A robot's elbow turns on two ball bearings in one bore. This part keeps their outer rings in the bore. Datum: the joint's axis, and the housing's top face as z = 0.
- Bearings: outside diameter 42 mm; the outer ring is 1.9 mm wide radially, and the upper one stands 0.1 mm proud of the housing.
- Housing: four M3 threads on a 50 mm circle, at 45° to the arm.
- Turning inside it: a hub of 33.8 mm diameter.
- Turning above it: a toothed pulley of 60 mm diameter, underside at z = 3.5 mm. Screw heads must stay clear of it too.
- Beside it: a fixed pillar begins 31.5 mm from the axis.
- Load: up to 70 N along the axis, upward, if the arm is driven down onto something.
- Clean indoor air; 80 a year.

Only 3.4 mm lies between the bearing and the pulley, so the part is a flat ring with its screws sunk into it. At 2.66 mm thick it leaves 0.74 mm to the pulley. The M3 countersinks are 1.66 mm deep, which leaves 1 mm of straight hole under each head.

The bore is 38.5 mm. It covers 1.75 mm of the bearing's 1.9 mm outer ring and stays 2.3 mm clear of the turning hub. The outside is 60 mm, 1.5 mm from the pillar.

Because the bearing stands 0.1 mm proud, the ring touches it before the housing, and the screws clamp the outer rings. The 70 N is shared by four screws, under 18 N each.

I laser cut it from 6061-T6 sheet and countersink it; then it is tumbled and anodised. No turning is needed, since neither diameter is a fit.

CAD program (FreeCAD, mm):

```python
"""Elbow keeper. Here z = 0 is its own underside, which lies 0.1 mm above the housing's top face."""

import math
import FreeCAD as App
import Part
from FreeCAD import Vector

CLEAR = {2: 2.4, 2.5: 2.9, 3: 3.4, 4: 4.5, 5: 5.5, 6: 6.6}


def polar(radius, angle):
    return radius * math.cos(math.radians(angle)), radius * math.sin(math.radians(angle))


def circle_of(radius, count, start=0):
    return [polar(radius, start + 360 * k / count) for k in range(count)]


ELBOW_JOINT = dict(seat=42, keeper=25)
BEARING_KEEPER_T = 2.66


def bore(shape, places, d, depth, lead=0):
    for place in places:
        shape = shape.cut(Part.makeCylinder(d / 2, depth, place - Vector(0, 0, depth)))
        if lead:
            shape = shape.cut(Part.makeCone(d / 2, d / 2 + lead, lead, place - Vector(0, 0, lead)))
    return shape


def countersunk(shape, places, d, depth):
    """For an ISO 10642 head."""
    return bore(shape, places, CLEAR[d], depth, (2.24 * d - CLEAR[d]) / 2)


def keeper_holes(joint):
    return circle_of(joint["keeper"], 4, 45)


joint = ELBOW_JOINT

keeper = Part.makeCylinder(joint["keeper"] + 5, BEARING_KEEPER_T)
keeper = bore(keeper, [Vector(0, 0, BEARING_KEEPER_T)], joint["seat"] - 3.5, BEARING_KEEPER_T)
keeper = countersunk(keeper, [Vector(x, y, BEARING_KEEPER_T) for x, y in keeper_holes(joint)], 3, BEARING_KEEPER_T)

result = keeper.removeSplitter()
Part.show(result)
```
